Design the bearing housing for a robot's track sprocket. Datum is the outer face of the hull's side plate, with outward positive.

The plate is 4.76 mm thick and has a 66.4 mm hole. Behind it a spacer with a 66.2 mm bore runs to -26, where the gearbox starts. Six M6 screws on an 82 mm circle come from outside, pass everything and end in the gearbox. The 25 mm shaft runs in two 6205 bearings (52 mm outside, 15 wide) and has a 30 mm collar from 37 to 50. A 30 x 52 x 7 seal runs on that collar. The sprocket hub begins at 50, and the chain pulls at 55 with up to 890 N plus the track's pretension.

Mud and water reach the outer end. The unit should come out as one piece for repair. Sixty a year.

Because the chain pulls outside both bearings, their spacing matters most. I put their middles at -14.5 and 29.5, 44 mm apart. The outer one then carries 890 x 69.5 / 44 = 1.4 kN, before pretension.

The body is 66 mm across and 67 mm long, from -22 to 45, so it slides through plate and spacer and stops 5 mm short of the hub. All its main faces are round, so it is turned from 6061-T6, then drilled.

- Each end is bored 0.01 mm under the bearing's 52 mm, against a 46 mm middle that forms both shoulders. The wall round the seats is 7 mm.
- The outer bore is 23 mm deep: bearing first, then the seal, flush with the end.
- A 94 x 8 mm flange seats on the plate. Its six 6.6 mm holes leave room for the screw heads beside the body.

Shaft, bearings and seal can be assembled on the bench and drawn out together.

The model, in CadQuery:

```python
"""Drive cartridge. ."""

import cadquery as cq

CLEARANCE = {3: 3.4, 4: 4.5, 5: 5.5, 6: 6.6, 8: 9}  # ISO 273
TIGHT = 0.01

seat = (52 - TIGHT) / 2  # seats for 6205 and the seal

# stepped body, as (radius, z)
body = (
    cq.Workplane("XZ")
    .polyline([
        (33, -22), (33, 0), (47, 0), (47, 8), (33, 8), (33, 45),
        (seat, 45), (seat, 22), (23, 22), (23, -7), (seat, -7), (seat, -22),
    ])
    .close()
    .revolve(360, (0, 0, 0), (0, 1, 0))
)

# lead-in chamfers on the ends, the flange rim and the bore shoulders
body = body.faces("<Z or >Z").edges().chamfer(0.6)
body = body.edges(cq.selectors.RadiusNthSelector(-1)).chamfer(0.6)
body = body.edges(cq.selectors.RadiusNthSelector(0)).chamfer(0.6)

# cartridge screws
result = (
    body.copyWorkplane(cq.Workplane("XY", origin=(0, 0, 8)))
    .polarArray(82 / 2, 0, 360, 6)
    .hole(CLEARANCE[6], 8)
)
```
